Two folding propeller blades each turn on an upright steel sleeve. A hub holds the sleeves' lower ends; this part holds the upper ends. z = 0 is the top of the hub's centre block.

- Sleeves: 46 mm apart, either side of the centre. Shoulder at z = 0; above it a spigot 5.42 mm across and 1.8 mm high with a 0.3 mm chamfer.
- An M4 bolt with a 7 mm head enters each sleeve from above and must clamp this part on the shoulder.
- Each sleeve passes on 0.95 kN, pulling outward.
- A friction washer, 16 mm across, presses up against this part round each sleeve.
- A 10 mm shaft rises through the centre, turning the other way.
- For a blade change the part is lifted along that shaft; 37 mm are free above.
- Outdoors, 6,500 rpm, 600 a year.

The two blades pull against each other, so this is a flat tie bar. 7075-T6 sheet suits it, milled to shape, with reamed holes. Laser cutting would leave fine cracks along the edges of this alloy, and fatigue starts from those. Outdoors, against steel sleeves, the plate must be anodised.

It is 2 mm thick. The spigots are 1.8 mm high, so the bolt heads land on the plate and not on the sleeves. Each spigot bears on its hole with 950 N over 5.42 x 1.5 mm, 117 MPa. The ends are 18 mm wide and round, which covers the 16 mm friction washers.

The shaft's hole is 12 mm, for 1 mm of air all round. In an 18 mm strip it would leave only 6 mm of metal, so the middle swells to 20.6 mm and leaves 8.6. Two windows between centre and pivots take out weight. They make the narrowest section: 7.5 x 2 mm, which sees 63 MPa.

The outline's upper edge has a 0.3 mm chamfer.

The part in build123d (millimetres):

```python
"""Lower hub plate."""

from build123d import *

BREAK = 0.3  # chamfer on the outline's upper edge
PIVOT_X = 23
HUB_W = 18
PLATE_T = 2
SHAFT_HOLE = 12
PLATE_BULGE_R = 10.3
LOWER_SLOT = (10.6, 6, 10.5, 2.9)
PLATE_HOLE = 5.5
slot = LOWER_SLOT
hole = SHAFT_HOLE
bulge = PLATE_BULGE_R

place, width, length, corner = slot
with BuildPart() as plate:
    with BuildSketch() as outline:
        SlotCenterToCenter(2 * PIVOT_X, HUB_W)
        if bulge:
            Circle(bulge)
            fillet([v for v in outline.vertices() if abs(v.X) < bulge], 5)
    extrude(amount=PLATE_T)
    chamfer(plate.faces().sort_by(Axis.Z)[-1].edges(), BREAK)
    with BuildSketch():
        with GridLocations(2 * place, 0, 2, 1):
            RectangleRounded(width, length, corner)
    extrude(amount=PLATE_T, mode=Mode.SUBTRACT)
    Hole(hole / 2)
    with GridLocations(2 * PIVOT_X, 0, 2, 1):
        Hole(PLATE_HOLE / 2)

result = plate.part
```
